Between the turning gear and the robot's column we need an output shaft, 150 a year. Measure heights up from the face that the gear's output ring bears on.

The ring lies under that face: 59 across, 5 thick, eight M3 threads on 52 from 0°. A crossed roller bearing, 70 bore, sits from 5 to 18 and wants a shoulder of 74 at most. The column's foot clamps the bearing's inner ring from above. It has a 20 mm spigot that reaches down to 15, and eight M4 screws on 52 from 22.5°, which reach down to 10.

The motor's 17 mm nose comes up through the middle and needs a lip seal of 17 × 25 × 4, pressed in from below. Cables pass there too, in a 12 mm tube. A home magnet, 4 across and 3 long, faces outward at 210°, 1.5 up. Everything turns inside an 80 mm bore.

Peak torque 23 N m, overturning moment 8 N m.

Two bolt circles share the 52 mm diameter, so I alternate them every 22.5°. The gear's M3 screws go down through counterbores with their heads seated at 11.5, and M3 × 16 then fills 4.5 of the ring's 5 mm. The foot's M4 threads are blind, 9 deep. At 23 N m each of those takes 23 / 0.026 / 8 = 111 N.

The shaft ends at 17.4, which is 0.6 short of the bearing's top. The foot therefore presses on the bearing's ring and not on the shaft.

Below the bearing a 74 mm collar serves as its shoulder. It runs down to -1.5 as a skirt that centres the gear ring on 59. The collar is also tall enough for the magnet's blind hole of 4.1.

It is turned in aluminium, with bearing seat and bore in one chucking and the gear's seat in the second. The 20 mm bore takes the foot's spigot, and opens to 25 for the seal.

The model, in CadQuery:

```python
"""Theta shaft."""

import math
import cadquery as cq

PITCH = {2.5: 0.45, 3: 0.5, 4: 0.7, 5: 0.8, 6: 1, 8: 1}
CLEAR = {2.5: 2.9, 3: 3.4, 4: 4.5, 5: 5.5, 6: 6.6}
COUNTERBORE = {2.5: 5, 3: 6.5, 4: 8, 5: 10, 6: 11}
CLAMP_GAP = 0.6  # lets a clamp bear on the bearing's ring alone
EDGE = 0.3  # lead-in on turned edges
RB7013 = (70, 100, 13)
RB7013_SHOULDERS = (74, 92)
NOSE_SEAL = (17, 25, 4)
GEAR_SCREWS = 8
SIZE_17 = dict(flange=80, flange_pcd=74, rim=68, ring=59, ring_pcd=52, cup=43.2, ratio=50)  # flat strain wave gears of the hat type
OUTPUT_FLANGE = 5
THETA_SHAFT_BORE, THETA_SKIRT, THETA_SCREW_SEAT = 20, 1.5, 11.5
MAGNET, MAGNET_Z, THETA_HALL_ANGLE = (4, 3), 1.5, 210  # the magnet passes its sensor once, in the middle of the travel


def tapped(places, m, depth):
    """A blind thread, with its core hole three pitches deeper."""
    return places.cboreHole(m - PITCH[m], m, depth, depth + 3 * PITCH[m])


def output_shaft(gear, skirt, shoulder, bearing, length, bore, seat, depth):
    """Its origin is the face that the circular spline is screwed to; skirt is how far the rim round the spline reaches below it."""
    top, (_, seal, width) = OUTPUT_FLANGE + length - CLAMP_GAP, NOSE_SEAL
    bore_r, seal_r, ring_r, shoulder_r, bearing_r = bore / 2, seal / 2, gear["ring"] / 2, shoulder / 2, bearing / 2
    outline = [
        (bore_r, width + EDGE), (bore_r + EDGE, width),
        (seal_r, width),
        (seal_r, EDGE), (seal_r + EDGE, 0),
        (ring_r, 0),
        (ring_r, -skirt + EDGE), (ring_r + EDGE, -skirt),
        (shoulder_r - EDGE, -skirt), (shoulder_r, -skirt + EDGE),
        (shoulder_r, OUTPUT_FLANGE - EDGE), (shoulder_r - EDGE, OUTPUT_FLANGE),
        (bearing_r, OUTPUT_FLANGE),
        (bearing_r, top - EDGE), (bearing_r - EDGE, top),
        (bore_r + EDGE, top), (bore_r, top - EDGE),
    ]
    body = cq.Workplane("XZ").polyline(outline).close().revolve(360, (0, 0, 0), (0, 1, 0))

    ring_r = gear["ring_pcd"] / 2
    body = (
        body.copyWorkplane(cq.Workplane("XY", origin=(0, 0, top)))
        .polarArray(ring_r, 0, 360, GEAR_SCREWS)
        .cboreHole(CLEAR[3], COUNTERBORE[3], top - seat)
    )
    output_screws = (
        body.copyWorkplane(cq.Workplane("XY", origin=(0, 0, top)))
        .polarArray(ring_r, 22.5, 360, GEAR_SCREWS)
    )
    return tapped(output_screws, 4, depth)


d = RB7013_SHOULDERS[0]
shaft = output_shaft(SIZE_17, THETA_SKIRT, d, RB7013[0], RB7013[2], THETA_SHAFT_BORE, THETA_SCREW_SEAT, 9)

a = math.radians(THETA_HALL_ANGLE)
magnet_plane = cq.Plane(
    origin=(d / 2 * math.cos(a), d / 2 * math.sin(a), MAGNET_Z),
    xDir=(0, 0, 1),
    normal=(math.cos(a), math.sin(a), 0),
)
magnet_pocket = cq.Workplane(magnet_plane).circle((MAGNET[0] + 0.1) / 2).extrude(-(MAGNET[1] + 0.2))

result = shaft.cut(magnet_pocket)
```
